Inside an oil-filled gearbox, a needle bearing's inner ring and a bevel wheel share a shaft, and something has to pass the clamping force from one to the other. That is this part; one per machine, 200 a year.

The inner ring is 25 mm in the bore and 29 mm outside. From its end face to the wheel's face is 4 mm. The shaft is 25.01 mm for the first millimetre and then steps down to splines of 24.7 mm. Round this place the housing has a fixed hole of 33 mm. The bearing's outer ring, which stands still, reaches 0.5 mm past the inner ring's end, over this part, and leaves at least 29.05 mm inside it. The rollers stop short of there, between the outer ring's flanges.

A screw in the shaft's end clamps the stack with about 9 kN, and at a stall the wheel adds 2.8 kN of thrust. The part turns with the shaft.

The clamping force has to go through a narrow ring, because the shaft fills the middle, and the bearing's outer ring and the fixed hole surround it.

The bore is 25.1 mm, which slides over the 25.01 mm seat. The outside is 28.5 mm, just under the inner ring's 29, so the spacer is backed over its whole face and stays more than 2 mm clear of the housing all round. The bearing's outer ring is nearer: the spacer clears it by at least 0.27 mm, or 0.23 mm when it sits to one side on the shaft, so the outside must not be made larger.

With 0.3 mm chamfers the end faces keep about 93 mm². 11.8 kN then gives 127 MPa, well within C45 without hardening. The length is 4 mm, the gap itself.

It is turned from bar and parted off, with both faces square to the bore so that the stack does not bend the shaft. It needs no coating, since it lives in oil.

The model, in build123d:

```python
"""Cross spacer."""

from dataclasses import dataclass
from math import asin, cos, degrees, hypot, radians, sin, tan
from build123d import *

@dataclass
class Turned:
    """The sizes of a round piece about Z."""
    outside: list
    inside: list = None
    taps: tuple = ()  # in the ends: thread, z of the end, z where the thread ends
    threads: tuple = ()  # outside: thread, z of the end, z where the thread ends
    centres: tuple = ()  # the ends that have a centre hole
    keyseats: tuple = ()  # shaft diameter, middle, length, angle from +X
    splines: tuple = ()  # on a shaft: the splines' sizes, start, end


def steps(z, *rows, edge=0.5, bore=False):
    """A profile of (radius, z, arc radius) from z on. Rows: (diameter, end) or (first diameter, last diameter, end[, arc radius]). Square edges are chamfered."""
    rows = [(r[0], r[0], r[1], 0) if len(r) == 2 else (*r, 0)[:4] for r in rows]
    way, points = -1 if bore else 1, []
    for k, (first, last, end, arc) in enumerate(rows):
        rise = way * (first - rows[k - 1][1]) / 2 if k else 9
        fall = way * (last - rows[k + 1][0]) / 2 if k + 1 < len(rows) else 9
        a, b = (edge if first == last and arc == 0 and step >= 2 * edge else 0 for step in (rise, fall))
        for p in ((first / 2 - way * a, z, 0), (first / 2, z + a, 0), (last / 2, end - b, arc or 0), (last / 2 - way * b, end, 0)):
            if not points or hypot(p[0] - points[-1][0], p[1] - points[-1][1]) > 1e-6:
                points.append(p)
        z = end
    return points


def bored(z, *rows, edge=0.5):
    return steps(z, *rows, edge=edge, bore=True)


def polar(radius, angle, about=(0, 0)):
    return about[0] + radius * cos(radians(angle)), about[1] + radius * sin(radians(angle))


SLIP = -0.03
PITCH = {3: 0.5, 4: 0.7, 5: 0.8, 6: 1, 8: 1.25, 10: 1.5, 12: 1.75, 16: 1.5, 20: 2.5, 22: 1}
KEYS = {20: (6, 6, 3.5), 25: (8, 7, 4), 28: (8, 7, 4)}  # DIN 6885: width, height, depth in the shaft
SPLINE_TEETH = 6
SPLINE_PLAY = 0.1
SPLINE_RELIEF, SPLINE_GAP = 1.5, 0.08  # a groove on each side of a centring land: its width, and its least depth under the hub's bore
CENTRE_D = 4  # 60 degree centre holes
NEEDLE_W = 20
SPUR_Y = -71
PINION_W = 21
BEVEL_DISH_Y = -26
RACE_D = 25
RACE_END = SPUR_Y + PINION_W + NEEDLE_W
CROSS_SPACER = Turned(steps(0, (28.5, BEVEL_DISH_Y - RACE_END), edge=0.3), bored(0, (RACE_D + 0.1, BEVEL_DISH_Y - RACE_END), edge=0.3))


def half_section(piece):
    """The half section of a turned piece, in the XZ plane."""
    def face(points):
        with BuildLine(Plane.XZ) as line:
            for (r0, z0, _), (r1, z1, arc) in zip(points, points[1:]):
                RadiusArc((r0, z0), (r1, z1), -arc) if arc else Line((r0, z0), (r1, z1))
            Polyline(points[-1][:2], (0, points[-1][1]), (0, points[0][1]), points[0][:2])
        return Face(line.wire())

    section, middle = face(piece.outside), (piece.outside[0][1] + piece.outside[-1][1]) / 2
    if piece.inside:
        section -= face(piece.inside)
    for d, start, end in piece.taps:
        core, past = (d - PITCH[d]) / 2, 2 * PITCH[d] * (1 if end > start else -1)
        section -= face([(d / 2, start, 0), (d / 2, end, 0), (core, end, 0), (core, end + past, 0)])
    for z in piece.centres:
        tip = z + CENTRE_D / 2 / tan(radians(30)) * (1 if z < middle else -1)
        section -= Face(Wire.make_polygon([(0, 0, z), (CENTRE_D / 2, 0, z), (0, 0, tip)]))
    return section


def along(x, at, way=1, turn=0):
    """A place at x and (y, z), with its Z along way * X."""
    return Pos(x, *at) * Rot(0, 90 * way, 0) * Rot(0, 0, turn)


def key_place(seat):
    d, middle, _, turn = seat
    return Rot(0, 0, turn) * along(d / 2 - KEYS[d][2], (0, middle))


def keyseats(piece):
    return [key_place(seat) * make_key(seat[0], seat[2]) for seat in piece.keyseats]


def spline_floor(spline):
    """A corner of the flat floor of a shaft's groove at +X."""
    radius = spline.minor / 2 - SPLINE_GAP
    return polar(radius, 180 / SPLINE_TEETH - degrees(asin((spline.width - SPLINE_PLAY) / 2 / radius)))


def spline_grooves(spline, start, end):
    """What is milled out of a shaft. A round land stays in each groove for the hub's bore to centre on."""
    floor = spline_floor(spline)
    top = polar(5, 180 / SPLINE_TEETH, floor)
    with BuildSketch() as groove:
        Polygon((floor[0], -floor[1]), (top[0], -top[1]), top, floor, align=None)
        if spline.centring:
            add(disc(spline.minor + SLIP) & Face.make_rect(spline.major, 2 * (floor[1] - SPLINE_RELIEF)), mode=Mode.SUBTRACT)
    with BuildPart() as part:
        with BuildSketch(Plane.XY.offset(start)), PolarLocations(0, SPLINE_TEETH):
            add(groove.sketch)
        extrude(amount=end - start)
    return part.part


def turned(piece, *cuts):
    """A turned piece, less its keyseats and splines and the holes, flats or teeth that are given."""
    with BuildPart() as part:
        revolve(half_section(piece), Axis.Z)
        for cut in (*keyseats(piece), *(spline_grooves(*spline) for spline in piece.splines), *cuts):
            add(cut, mode=Mode.SUBTRACT)
    return part.part


def disc(d, at=(0, 0)):
    return Pos(*at) * Face(Wire.make_circle(d / 2))


def make_key(shaft, length):
    with BuildPart() as part:
        with BuildSketch():
            SlotOverall(length, KEYS[shaft][0])
        extrude(amount=KEYS[shaft][1])
    return part.part


result = turned(CROSS_SPACER)
```
